On a sweeper's tipping hopper lies a dust filter. This part is the roof and back of its housing; two end plates close the sides, and the front stays open for the filter.

Datum: the hopper's top face at the filter's front edge; x to the rear, z up, in mm.

- Filter: x 0 to 250, 370 wide, 48 high. Rails on it reach z 60 along its whole length, and a shaker near the front reaches z 90.
- End plates: 372 apart. They and the hopper are welded to this part.
- Fan inlet: 110 round, centred at x 77. Its foam seal, 156 square outside, 128 square inside and 12 thick, hangs from a face at z 110 and must be squeezed to 8.
- The hopper tips rearward by 110° about an axis at x 345, z 220. The body's lower edge, at x 466, z 115, stays put.
- Damp, abrasive dust.
- 200 a year.

The seal fixes the top at z 102, and it needs a flat face as far back as x 155. I keep the top flat to x 167.

Behind that a plain box would fail. Its upper rear corner would lie 150 mm from the tipping axis, while the body's edge lies 160 mm from it, so the corner would strike that edge on its way out. The back therefore slopes down to z 66, which leaves about 4 mm over the rails inside. Nothing on the part now comes nearer to the axis than about 180 mm, and it passes under the edge with 20 mm to spare.

That takes two open bends in one sheet. It is stainless steel, 1.5 mm thick, laser-cut with its 128 mm square port and bent on a 2 mm inside radius. Stainless stands the damp dust without a coat, which the inside of a welded box would hardly get. The loads are small; 1.5 mm is for easy welding.

The model, in CadQuery:

```python
"""Filter trough. It lies upside down on the hopper's top face, which is at z 650 here; the filter's front edge is at x 235."""

import math

import cadquery as cq

SHELF_Z = 760
HOPPER_TOP = 650
FILTER_X = 360
FILTER = (250, 370)
FILTER_H = 48
FILTER_RAIL = 12
FAN_X = 312
AIR_PORT = 128

TROUGH_X, TROUGH_Y, TROUGH_TOP, TROUGH_T = (FILTER_X - FILTER[0] / 2, FILTER_X + FILTER[0] / 2), FILTER[1] / 2 + 1, SHELF_Z - 8, 1.5  # inside; its top presses the air seal
TROUGH_SHOULDER = HOPPER_TOP + FILTER_H + FILTER_RAIL + 6
TROUGH = [(TROUGH_X[0], TROUGH_TOP), (FAN_X + 90, TROUGH_TOP), (TROUGH_X[1] + TROUGH_T, TROUGH_SHOULDER), (TROUGH_X[1] + TROUGH_T, HOPPER_TOP)]  # its back slopes, to swing out under the body's lower edge
BEND_R = 2  # inside

# The sheet's inner face, a thickness inside the outer one
slope = math.atan2(TROUGH_TOP - TROUGH_SHOULDER, TROUGH[2][0] - TROUGH[1][0])
INNER = [
    (TROUGH_X[0], TROUGH_TOP - TROUGH_T),
    (TROUGH[1][0] - TROUGH_T * math.tan(slope / 2), TROUGH_TOP - TROUGH_T),
    (TROUGH_X[1], TROUGH_SHOULDER - TROUGH_T * math.tan((math.pi / 2 - slope) / 2)),
    (TROUGH_X[1], HOPPER_TOP),
]


def bends(line):
    """Selects the edges at the two bends of a line in the side view (x, z)."""
    (x1, z1), (x2, z2) = line[1:3]
    return cq.selectors.NearestToPointSelector((x1, 0, z1)) + cq.selectors.NearestToPointSelector((x2, 0, z2))


trough = (
    cq.Workplane("XZ")
    .polyline(TROUGH + INNER[::-1])
    .close()
    .extrude(TROUGH_Y, both=True)
    .edges(bends(INNER))
    .fillet(BEND_R)
    .edges(bends(TROUGH))
    .fillet(BEND_R + TROUGH_T)
)

air_port = (
    cq.Workplane("XY", origin=(FAN_X, 0, HOPPER_TOP))
    .rect(AIR_PORT, AIR_PORT)
    .extrude(150)
    .edges("|Z")
    .fillet(10)
)

result = trough.cut(air_port)
```
